A toy car's motor needs a small gear on its plain 1 mm shaft, which stands 6.5 mm out of the motor's front face, the datum here. It drives a 38-tooth gear of module 0.5 and 20°, whose teeth lie 5 to 6.5 mm from the datum and can shift 0.25 mm either way. That gear's tip circle is 20 mm, its root circle 17.5 mm, and its teeth are already thinned by 0.2 mm for backlash. The shafts are 11.68 mm apart, but anywhere from 11.5 to 11.85 mm in use, as the other gear's axle has play in its holes and rides up under the car's weight. The speed must drop 4.75 times. The motor's nose rises 0.6 mm from the face, and a wheel's rim passes at 9.9 mm. The torque is at most 0.09 mN m, at about 4,500 rpm when running, without grease. Pupils press the part on by hand and have nothing to measure its place with. We need 200,000 a year.

38 / 4.75 makes 8 teeth. So few teeth are weak at the root, so the profile is shifted out by 0.3 module; the tip circle becomes 5.3 mm and the root circle 2.8 mm. That leaves 0.87 mm of wall over the bore, and 0.28 mm between its roots and the other gear's tips, or 0.1 mm when the shafts are at their closest.

It is injection moulded in acetal, which runs dry, with the teeth drawn straight along the axis.

The bore is blind and 3.7 mm deep. The shaft's end stops on its floor, so the pinion always sits 6.5 - 3.7 = 2.8 mm from the motor, with no measuring. At 5 mm long it ends at 7.8 mm. It overlaps the other gear by 2.2 mm on one side and 1.3 mm on the other, more than the play, and stays 2.1 mm from the wheel.

Three crush ribs grip 0.04 mm tight, with an estimated 30 N to push it on.

The part in FreeCAD (millimetres):

```python
"""Pinion. z = 0 is its open end, 2.8 mm from the motor's front face; z runs away from the motor."""

from math import acos, asin, cos, degrees, pi, radians, sin, sqrt, tan
import FreeCAD as App
import Part
from FreeCAD import Vector

BORE_LEAD = 0.3
BORE_PLAY, GRIP_RAMP = 0.06, 0.4
MODULE = 0.5
PRESSURE_ANGLE, ROOT_R, PINION_SHIFT = 20, 0.15, 0.3
DEDENDUM = 1.5  # modules: deep roots, as the axle rides up in its holes under the car's weight
PINION_TEETH, PINION_L = 8, 5
PINION_GRIP_D, PINION_GRIP_W = 0.96, 0.1  # 0.04 tight on the ribs' lands: it goes on with about 30 N
PINION_BORE_DEPTH = 3.7  # blind: the shaft's end stops on its floor
SHAFT_D = 1


def polar(r, angle):
    return Vector(r * cos(radians(angle)), r * sin(radians(angle)), 0)


def tangent_arc(start, end, tangent):
    """An arc from start to end that leaves start along the unit vector tangent."""
    chord = end - start
    middle = tangent + chord * (1 / chord.Length)
    return Part.Arc(start, start + middle * (chord.Length / middle.Length ** 2), end).toShape()


def gripping_bore(z, depth, shaft_d, grip_d, land):
    """A bore from z upward that clears its shaft, with three ribs that stand in to grip_d; their flanks are at 45 degrees."""
    r = (shaft_d + BORE_PLAY) / 2
    apex = (grip_d - land) / 2  # where a rib's two flanks would meet

    def flank(radius):
        """The angle from a rib's middle to its flank at this radius."""
        return degrees(asin((sqrt(2 * radius ** 2 - apex ** 2) - apex) / (2 * radius)))

    inner, outer = flank(grip_d / 2), flank(r)
    edges = []
    for at in (60, 180, 300):
        edges += [
            Part.LineSegment(polar(r, at - outer), polar(grip_d / 2, at - inner)).toShape(),
            Part.Arc(polar(grip_d / 2, at - inner), polar(grip_d / 2, at), polar(grip_d / 2, at + inner)).toShape(),
            Part.LineSegment(polar(grip_d / 2, at + inner), polar(r, at + outer)).toShape(),
            Part.Arc(polar(r, at + outer), polar(r, at + 60), polar(r, at + 120 - outer)).toShape(),
        ]
    bore = Part.Face(Part.Wire(edges)).extrude(Vector(0, 0, depth))
    bore.translate(Vector(0, 0, z))

    knee = BORE_LEAD + BORE_PLAY / 4
    lead = Part.makePolygon([
        Vector(0, 0, z),
        Vector(r + BORE_LEAD, 0, z),
        Vector(r + BORE_LEAD - knee, 0, z + knee),
        Vector(grip_d / 2 - BORE_PLAY / 4, 0, z + knee + GRIP_RAMP),
        Vector(0, 0, z + knee + GRIP_RAMP),
        Vector(0, 0, z),
    ])
    mouth = Part.Face(lead).revolve(Vector(0, 0, 0), Vector(0, 0, 1), 360)
    return bore.fuse(mouth).removeSplitter()


def gear_outline(teeth, shift=0, thinned=0):
    """An involute spur gear with a tooth on +x; below the base circle the flanks are radial."""
    alpha = radians(PRESSURE_ANGLE)
    pitch = MODULE * teeth / 2
    base, tip, root = pitch * cos(alpha), pitch + MODULE * (1 + shift), pitch - MODULE * (DEDENDUM - shift)
    thick = MODULE * (pi / 2 + 2 * shift * tan(alpha)) - thinned

    def half(r):
        roll = acos(min(base / r, 1))
        return degrees(thick / (2 * pitch) + tan(alpha) - alpha - tan(roll) + roll)

    foot, step = root + ROOT_R, 360 / teeth
    start, toe = max(base, foot), half(foot) + degrees(ROOT_R / root)
    radii = [start + (tip - start) * (i / 4) ** 2 for i in range(5)]
    edges = []
    for at in (step * k for k in range(teeth)):
        for s in (-1, 1):
            edges.append(tangent_arc(polar(root, at + s * toe), polar(foot, at + s * half(foot)), polar(1, at + s * (toe - 90))))
            if foot < base:
                edges.append(Part.LineSegment(polar(foot, at + s * half(foot)), polar(base, at + s * half(base))).toShape())
            involute = Part.BSplineCurve()
            involute.interpolate([polar(r, at + s * half(r)) for r in radii])
            edges.append(involute.toShape())
        edges.append(Part.Arc(polar(tip, at - half(tip)), polar(tip, at), polar(tip, at + half(tip))).toShape())
        edges.append(Part.Arc(polar(root, at + toe), polar(root, at + step / 2), polar(root, at + step - toe)).toShape())
    return Part.Face(Part.Wire(Part.sortEdges(edges)[0]))


pinion = gear_outline(PINION_TEETH, shift=PINION_SHIFT).extrude(Vector(0, 0, PINION_L))
pinion = pinion.cut(gripping_bore(0, PINION_BORE_DEPTH, SHAFT_D, PINION_GRIP_D, PINION_GRIP_W))

result = pinion
Part.show(result)
```
